When a horse's incisors themselves need work, the speculum's bite plates come off and a pair of bars goes in, bearing on the gums. One shape must serve above and below: 3,000 a year.

Measured from the line through the two frame pins:
- The pins are upright, 7.9 mm in diameter and 144 mm apart.
- Each crosses a fork gap 7 mm high and 14 mm wide, whose root is 11.6 mm behind the pin at its middle.
- The frames are pulled rearward by straps, and swing up to 15° outward in use. With them swung out a quarter turn, the bar must come off by hand.
- A leather pad will be sewn round the middle, so that stretch needs an even section and no sharp edges.
- The worst bite is 3,800 N, and the bar must not stay bent.
- It is washed and disinfected after use.

Bending decides the section. With the whole bite at the middle, the moment is 1,900 N × 72 mm = 137 N·m. The gap allows a 6 mm thickness with 1 mm of play, and a bar 27.3 mm wide then sees about 137,000 / 164 = 835 MPa. That calls for hardened steel: 420 stainless at 46 HRC yields at about 1,200 MPa.

One thickness throughout means it can be laser cut from plate. A press then gives it a shallow wave with two crests about 6 mm high, at bend radii of 28 mm. Tumbling and polishing round the edges to 0.6 mm for the leather.

The hooks are 8.7 mm wide with round roots and open forward, so the rearward pull of the frames seats the pins. Each end is rounded to 11 mm about its pin: it clears the fork's root by 0.6 mm, too little to slip off in use, and lets the frame swing out to release it.

CAD program (CadQuery, mm):

```python
"""Gum bar."""

import cadquery as cq
from math import copysign, tan

HOOK_Y = 72
HOOK_W = 8.7
HOOK_R = 11
EAR_T = 6
FRONT = -10
BACK = 17.3
EAR_END = HOOK_Y + HOOK_R
GUM_HEEL, GUM_EDGE = [(HOOK_R, 62, 3), (BACK, 62, 1.5)], 0.6
WAVE, WAVE_R = [(0, -1.5), (28, 7.5), (50, 0)], 28  # (y, z) along half a gum bar


def roundings(corners):
    """For each corner (x, y, radius): where its arc starts and ends, and its radius, negative in a left turn."""
    points, arcs = [cq.Vector(x, y) for x, y, _ in corners], []
    for k, (p, (_, _, radius)) in enumerate(zip(points, corners)):
        come, go = (p - points[k - 1]).normalized(), (points[(k + 1) % len(points)] - p).normalized()
        reach = radius * tan(come.getAngle(go) / 2)
        arcs.append((p - come * reach, p + go * reach, copysign(radius, go.cross(come).z)))
    return arcs


def rounded_line(plane, corners):
    """An open line through corners (x, y, radius)."""
    arcs = roundings(corners)
    line = cq.Workplane(plane).moveTo(arcs[0][0].x, arcs[0][0].y)
    for k, (start, end, radius) in enumerate(arcs):
        if k:
            line = line.lineTo(start.x, start.y)
        if radius:
            line = line.radiusArc(end, radius)
    return line


def hooked_bar(heel):
    """The bar's outline from above: a hook at each end, open to the front, its back round about the pin."""
    near, far, root = HOOK_Y - HOOK_W / 2, HOOK_Y + HOOK_W / 2, HOOK_W / 2
    half = [(FRONT, near, 1.5), (root, near, root - 0.05), (root, far, root - 0.05), (FRONT - 2, far, 1.2),
            (FRONT / 2, EAR_END, 9), (HOOK_R, EAR_END, HOOK_R), *heel]
    return [*half, *[(x, -y, r) for x, y, r in reversed(half)]]


def wave(half):
    """The middle line of a gum bar, from y = -half to half."""
    side = [(y, z, WAVE_R) for y, z in WAVE] + [(half, 0, 0)]
    return rounded_line("YZ", [(-y, z, r) for y, z, r in side[:0:-1]] + side)


half_band = EAR_END + 1
band = cq.Workplane("XZ", origin=(0, -half_band, 0)).rect(60, EAR_T).sweep(wave(half_band))

bar = rounded_line("XY", hooked_bar(GUM_HEEL)).close().extrude(15, both=True).intersect(band)

# the edges where the upright walls meet the waved top and bottom
result = (
    bar.faces()
    .filter(lambda f: abs(f.normalAt().z) < 0.01)
    .edges("not |Z")
    .fillet(GUM_EDGE)
)
```
